The encoder cover of our motor has to keep hose water out where it meets the rear shield. Both faces are flat, and four pads on the shield hold them 0.8 mm apart.

From the motor's axis: the joint is 60 mm across the flats. Each side face is 38.4 mm wide, and the corners between them are cut back to 30.9 mm from the axis. The cover's room is a 49 mm circle, with arms that reach 27.3. The top arm is widened to 12.2 aside, toward its M2.5 screw. Four lugs on the shield, 48.7 mm across, stand up inside the joint and centre gasket and cover. The pads are 4 mm across, at radius 26 on the diagonals. Each side has one M2.5 screw through the joint, 27.4 out and 16.6 aside, except on top, where it is at 26.5 and 15.4. Mirrored to each is the 5.5 mm head of an M3 screw, 26.8 out and 16 aside, which stands up from the shield and needs 3.2 mm from its axis to any wall.

The joint sees about 85 °C and is opened for service. Yearly need: 20,000.

Silicone stands the 85 °C and keeps its spring when the cover is opened and closed again. The joint is flat, so the seal is cut from sheet with a steel-rule die.

The sheet is 1.0 mm thick. In the 0.8 mm gap that is a 20% squeeze, set by the pads and not by how hard someone tightens the screws.

The outline follows the joint, but leaves out the four lobes with the M3 heads, which would otherwise lift it. Those screws stay outside the seal line. The inside is a plain 49 mm circle, 0.15 mm clear of the lugs all round, with four notches 4.4 mm wide for the pads. Outside each of these notches the ring narrows to 2.7 mm.

The M2.5 screws pass through 2.9 mm holes in the remaining lobes, which also keep the gasket from turning. The top hole lies further in than the other three, so the holes line up in one position only. Water can follow a screw into its hole, and the seal is narrowest at the top one: 1.8 mm of clamped gasket between the hole and the cover's room.

The part in FreeCAD (millimetres):

```python
"""Cover gasket."""

import math
import FreeCAD as App
import Part
from FreeCAD import Vector

FRAME = 60
LOBE = 19.2  # half the width of a side face
RELIEF = 24.2  # where a ledge meets the corner's slanted face
EDGE_R = 0.8
SCREW_OUT, SCREW_ASIDE = 26.8, 16  # the middle of a lobe; the lobes take the shield's and the cover's screws in turn
COVER_SCREW = (27.4, 16.6)  # out and aside
TOP_SCREW = (26.5, 15.4)  # the top one stands further in, so that shield, gasket and cover fit one way only
DRAFT = 3
M25_CLEAR = 2.9
GASKET_T = 1
PAD_D, PAD_R, PAD_PLAY = 4, 26, 0.4  # the cover is screwed down onto four pads, which set the squeeze
ROOM_D = 49
NOTCH = 3.2  # from a screw's axis to the walls of its notch

Z = Vector(0, 0, 1)


def lean(height, degrees):
    """How far a drafted wall leans over its height."""
    return height * math.tan(math.radians(degrees))


def turned(x, y, degrees):
    c, s = math.cos(math.radians(degrees)), math.sin(math.radians(degrees))
    return (x * c - y * s, x * s + y * c)


def around(points, count):
    """The points, repeated evenly round the axis, with their corner radii."""
    return [(*turned(x, y, 360 * k / count), radius) for k in range(count) for x, y, radius in points]


def face_of(points):
    """A polygon through (x, y, corner radius)."""
    corners = [Vector(x, y, 0) for x, y, radius in points]
    arcs = []
    for i, corner in enumerate(corners):
        radius = points[i][2]
        back = (corners[i - 1] - corner).normalize()
        ahead = (corners[(i + 1) % len(corners)] - corner).normalize()
        half = back.getAngle(ahead) / 2
        setback = radius / math.tan(half)
        middle = corner + (back + ahead).normalize() * (radius / math.sin(half) - radius)
        arcs.append((corner + back * setback, middle, corner + ahead * setback))
    edges = []
    for i, arc in enumerate(arcs):
        edges.append(Part.LineSegment(arcs[i - 1][2], arc[0]).toShape())
        edges.append(Part.Arc(*arc).toShape())
    return Part.Face(Part.Wire(edges))


def body_outline():
    side = FRAME / 2
    root = LOBE + lean(side - RELIEF, DRAFT)
    return around([(side, LOBE, EDGE_R), (RELIEF, root, EDGE_R), (root, RELIEF, EDGE_R), (LOBE, side, EDGE_R)], 4)


COVER_SCREWS = [turned(*(TOP_SCREW if angle == 90 else COVER_SCREW), angle) for angle in (0, 90, 180, 270)]


def gasket_outline():
    """The body's outline, less the lobes in which the shield's screws sit."""
    floor, near = SCREW_OUT - NOTCH, SCREW_ASIDE - NOTCH
    lobe, root = body_outline()[:2]
    return around([(FRAME / 2, -near, EDGE_R), lobe, root, (root[0] + root[1] - floor, floor, EDGE_R), (near, floor, NOTCH / 2)], 4)


def pad_slot():
    """A slot along x that clears two opposite pads."""
    r = (PAD_D + PAD_PLAY) / 2
    a, b = Vector(-PAD_R, -r, 0), Vector(PAD_R, -r, 0)
    c, d = Vector(PAD_R, r, 0), Vector(-PAD_R, r, 0)
    wire = Part.Wire([
        Part.LineSegment(a, b).toShape(),
        Part.Arc(b, Vector(PAD_R + r, 0, 0), c).toShape(),
        Part.LineSegment(c, d).toShape(),
        Part.Arc(d, Vector(-PAD_R - r, 0, 0), a).toShape(),
    ])
    return Part.Face(wire).extrude(Z * GASKET_T)


gasket = face_of(gasket_outline()).extrude(Z * GASKET_T)

# the room's seam is turned into a notch
cuts = [Part.makeCylinder(ROOM_D / 2, GASKET_T).rotated(Vector(0, 0, 0), Z, 45)]
for diagonal in (45, -45):  # notches for the pads
    cuts.append(pad_slot().rotated(Vector(0, 0, 0), Z, diagonal))
for x, y in COVER_SCREWS:
    cuts.append(Part.makeCylinder(M25_CLEAR / 2, GASKET_T, Vector(x, y, 0)))

result = gasket.cut(cuts)
Part.show(result)
```
